A spraying drone's frame needs a corner that joins two beams, an arm and a landing leg; 400 are needed a year. Take the frame's centre at beam mid-height as datum. Both beams are 40 × 60 × 3 mm box section: one lies along x = 180 and ends at y = 235, the other along y = 295 and ends at x = 125. Each has 6.6 mm holes in its lower wall, 12 and 38 mm from the end. The arm is a 54 mm carbon tube whose axis passes through (263, 349) at 39° to x, and it must be replaceable. Its outer ply is glass, ground to h8, and it has a 6.2 mm hole on top, 12 mm from its end. Lift of 910 N acts on it 858 mm beyond that point. The leg's flange bolts up against z = −33, centred on (178, 281), with four M6 screws on a 32 × 52 mm rectangle whose 32 mm side lies 70° from x. Two 9.5 mm power leads and some signal leads must pass from beams to tube, laid in from above; where the corner sits at the front of the frame, two more 9.5 mm power leads pass from beam to beam. Rain and spray reach it.

The arm brings 910 N × 0.858 m = 780 N m into this part, so I mill it in one piece from 6061-T6 and anodise it. The tube enters a 62 mm deep socket. With the reaction forces two thirds of that depth apart, each is about 19 kN, or a mean of 11 MPa on the tube.

The socket is bored 54.05 mm and slit on one side. Two M6 screws close it and a third locks the tube, so it comes out without breaking a bond. The slit's curved end is drawn for a 100 mm saw, whose centre runs 74.5 mm from the tube's axis and stops 33 mm behind the socket's mouth. At 22.5 mm deep that leaves 27.5 mm from its centre to the ears. A 63 mm saw would leave only 9 mm, too little for a collar on its 16 mm bore.

Spigots reach 50 mm into the beams. They are 0.4 mm clear at each side, which leaves room for epoxy and for the scatter of the extrusions, and M6 screws hold them from below. A 22 mm wide channel, open on top, runs through both spigots to a 32 mm passage behind the tube. Leads can be laid in before a lid goes on with three M4 screws.

The part in CadQuery (millimetres):

```python
"""Frame corner A. The origin is the middle of the socket's mouth, not the frame's centre; x runs outward along the arm, z upward."""

from math import atan2, copysign, cos, degrees, radians, sin, tan
import cadquery as cq

ROTOR_X, ROTOR_Y, ARM_Z, ARM_ANGLE = 930, 889, 732, 39
MOUTH_AT = 858
TUBE_D = 54
BEAM_W, BEAM_H, BEAM_WALL = 40, 60, 3
SIDE_X, SIDE_END, CROSS_Y, CROSS_END = 180, 235, 295, 125
SPIGOT, SPIGOT_SCREWS = 50, (12, 38)
SPIGOT_PLAY = (0.4, 0.7, 0.1)  # at each side, above and below: room for the scatter of the extrusion, filled with toughened epoxy
CHANNEL_W, CHANNEL_FLOOR, PASSAGE_D = 22, -17, 32
SOCKET_DEPTH = 62
SOCKET_W = 66
SOCKET_H = 84
SOCKET_ROUND = 22
CORNER_H = 66
ROOT_SEAT = TUBE_D + 0.05  # the slit socket closes on the ground tube, which comes out again when its screws are undone
CORNER_BAY, CORNER_HOLLOW = 5, (44, 10)  # pockets under the lid and over the leg's flange
EAR_OUT, EAR_H, EAR_Y, EAR_END, SLIT = 47, 22, 41, 40, 2
ROOT_SCREWS, ROOT_LOCK = (-10, -28), -50
SLIT_SAW_D, SLIT_SAW_Y, SLIT_SAW_END = 100, 74.5, 33  # large enough that the collar on its arbor clears the ears
LEG_TOP = (178, 281, ARM_Z - CORNER_H / 2)
LEG_LEAN, LEG_RAKE = 10.5, 27  # outward, and fore and aft
LEG_HOLES = (32, 52)
LEAD_IN = 0.4
PITCH = {3: 0.5, 4: 0.7, 5: 0.8, 6: 1, 8: 1.25, 10: 1}  # M10 is fine
CLEAR = {3: 3.4, 4: 4.5, 5: 5.5, 6: 6.6, 8: 8.5}
BOTH = (1, -1)


def holes(points, z, d, depth):
    """Upright cylinders from the height z; a negative depth runs downward."""
    return cq.Workplane("XY", origin=(0, 0, z)).pushPoints(points).circle(d / 2).extrude(depth)


def tapped(points, z, d, depth):
    """A blind thread with the core hole that runs on beneath it."""
    core = holes(points, z, round(d - PITCH[d], 1), depth + copysign(2 * PITCH[d], depth))
    return holes(points, z, d, depth).union(core)


def outline(points):
    """A face through (x, y) or (x, y, corner radius)."""
    corners = [p[:2] for p in points]
    sketch = cq.Sketch().polygon([*corners, corners[0]])
    for x, y, radius in (p for p in points if len(p) == 3):
        sketch = sketch.reset().vertices(cq.selectors.NearestToPointSelector((x, y, 0))).fillet(radius)
    return sketch.reset()


def prism(points, start, end, plane="XY"):
    return cq.Workplane(plane).workplane(offset=start).placeSketch(outline(points)).extrude(end - start)


def rectangle(w, h, r=0):
    return [(x * w / 2, y * h / 2, *([r] if r else [])) for x, y in ((1, 1), (-1, 1), (-1, -1), (1, -1))]


def polar(radius, angle):
    return radius * cos(radians(angle)), radius * sin(radians(angle))


MOUTH = cq.Vector(ROTOR_X, ROTOR_Y, 0) - cq.Vector(*polar(MOUTH_AT, ARM_ANGLE), 0)
ARM_PLANE = cq.Plane(origin=MOUTH, xDir=(*polar(1, ARM_ANGLE), 0), normal=(0, 0, 1))
LEG_WAY = cq.Vector(sin(radians(LEG_LEAN)), tan(radians(LEG_RAKE)), -cos(radians(LEG_LEAN))).normalized()
LEG_TURN = degrees(atan2(LEG_WAY.y, LEG_WAY.x))


def in_corner(x, y, *radius):
    """A point of the rear left quarter of the frame, seen from the mouth of its arm socket."""
    p = ARM_PLANE.toLocalCoords(cq.Vector(x, y, 0))
    return (p.x, p.y, *radius)


def leg_holes():
    flange = cq.Plane(origin=(*LEG_TOP[:2], 0), xDir=(*polar(1, LEG_TURN), 0), normal=(0, 0, 1))
    return [flange.toWorldCoords((x, y, 0)) for x, y in rectangle(*LEG_HOLES)]


LID_SCREWS = [(-76, 27.5), (-76, -27.5), in_corner(150, 263)]
SPIGOT_H = [BEAM_H / 2 - BEAM_WALL - play for play in SPIGOT_PLAY[1:]]  # above and below its middle
BEAM_SCREWS = [*[(SIDE_X, SIDE_END - d) for d in SPIGOT_SCREWS], *[(CROSS_END - d, CROSS_Y) for d in SPIGOT_SCREWS]]


def corner_plan(spigot, front):
    """The corner from above, with spigots of that length; front: the points round the socket."""
    s, b = BEAM_W / 2 - BEAM_WALL - SPIGOT_PLAY[0], BEAM_W / 2 + 3
    flank = lambda y: ((y - MOUTH.y - SOCKET_W / 2 * cos(radians(ARM_ANGLE))) / sin(radians(ARM_ANGLE)), SOCKET_W / 2, 9)
    cheek = lambda x: ((x - MOUTH.x - SOCKET_W / 2 * sin(radians(ARM_ANGLE))) / cos(radians(ARM_ANGLE)), -SOCKET_W / 2, 9)
    tip = [(s, spigot - 3), (s - 1, spigot), (1 - s, spigot), (-s, spigot - 3)]
    prong = [(b, -11), (s, -4, 7.5), *tip, (-s, -4, 7.5)]
    return [*front, flank(CROSS_Y + b), *[in_corner(CROSS_END - d, CROSS_Y + w, *r) for w, d, *r in prong],
            *[in_corner(SIDE_X + w, SIDE_END - d, *r) for w, d, *r in prong[::-1]], cheek(SIDE_X + b)]


def corner_pocket():
    c, wide, past, wall = CHANNEL_W / 2, CHANNEL_W / 2 + CORNER_BAY, SPIGOT + 5, -SOCKET_DEPTH - 6
    return [(wall, -22, 7.5), (wall, 22, 7.5), in_corner(181, CROSS_Y + wide), in_corner(CROSS_END + 16, CROSS_Y + wide, 12), in_corner(CROSS_END + 7, CROSS_Y + c),
            in_corner(CROSS_END - past, CROSS_Y + c), in_corner(CROSS_END - past, CROSS_Y - c), in_corner(142, CROSS_Y - c, 12), in_corner(SIDE_X - c, 252, 12),
            in_corner(SIDE_X - c, SIDE_END - past), in_corner(SIDE_X + c, SIDE_END - past), in_corner(SIDE_X + c, SIDE_END + 7), in_corner(SIDE_X + wide, SIDE_END + 16, 12), in_corner(SIDE_X + wide, 266)]


def make_corner_a():
    half = SOCKET_W / 2
    corner = prism(corner_plan(SPIGOT, [(-SOCKET_DEPTH, -half), (-SOCKET_DEPTH, half)]), -CORNER_H / 2, CORNER_H / 2)
    for side, spigot_h in zip(BOTH, SPIGOT_H):
        for x, y in (((0, CROSS_END), (CROSS_Y - 25, CROSS_Y + 25)), ((SIDE_X - 25, SIDE_X + 25), (0, SIDE_END))):
            corner = corner.cut(prism([in_corner(x[a], y[b]) for a, b in ((0, 0), (1, 0), (1, 1), (0, 1))], side * spigot_h, side * CORNER_H))
    ears = [(0, 0), (0, EAR_OUT), (-EAR_END, EAR_OUT), (-EAR_END - 14, half, 10.5), (-SOCKET_DEPTH, half), (-SOCKET_DEPTH, 0)]
    corner = (
        corner
        .union(prism(rectangle(SOCKET_W, SOCKET_H, SOCKET_ROUND), -SOCKET_DEPTH, 0, "YZ"))
        .union(prism(ears, -EAR_H / 2, EAR_H / 2))
        .cut(prism(corner_pocket(), CHANNEL_FLOOR, CORNER_H / 2))
        .cut(cq.Workplane("YZ").circle(ROOT_SEAT / 2).extrude(-SOCKET_DEPTH))
        .cut(cq.Workplane("YZ", origin=(-SOCKET_DEPTH, 0, 0)).circle(PASSAGE_D / 2).extrude(-8))
    )
    lead_in = cq.Solid.makeCone(ROOT_SEAT / 2 + LEAD_IN, ROOT_SEAT / 2 - LEAD_IN, 2 * LEAD_IN, cq.Vector(0, 0, 0), cq.Vector(-1, 0, 0))
    saw = (
        cq.Workplane("XY", origin=(0, 0, -SLIT / 2))
        .center(SLIT_SAW_D, SLIT_SAW_Y)
        .slot2D(2 * (SLIT_SAW_D + SLIT_SAW_END) + SLIT_SAW_D, SLIT_SAW_D)  # the saw comes in from beyond the mouth
        .extrude(SLIT)
    )
    root_screws = [(x, EAR_Y) for x in ROOT_SCREWS]
    return (
        corner
        .cut(lead_in)
        .cut(saw)
        .cut(holes(root_screws, 0, CLEAR[6], EAR_H))
        .cut(holes(root_screws, 0, 6, -EAR_H))
        .cut(holes([(ROOT_LOCK, 0)], 0, 6, SOCKET_H))
        .cut(tapped(LID_SCREWS, CORNER_H / 2, 4, -9))
        .cut(holes([in_corner(x, y) for x, y in BEAM_SCREWS], -SPIGOT_H[1], 6, SPIGOT_H[1] + CHANNEL_FLOOR))
        .cut(tapped([in_corner(p.x, p.y) for p in leg_holes()], -CORNER_H / 2, 6, 10))
        .cut(holes([in_corner(*LEG_TOP[:2])], -CORNER_H / 2, *CORNER_HOLLOW))
    )


result = make_corner_a()
```
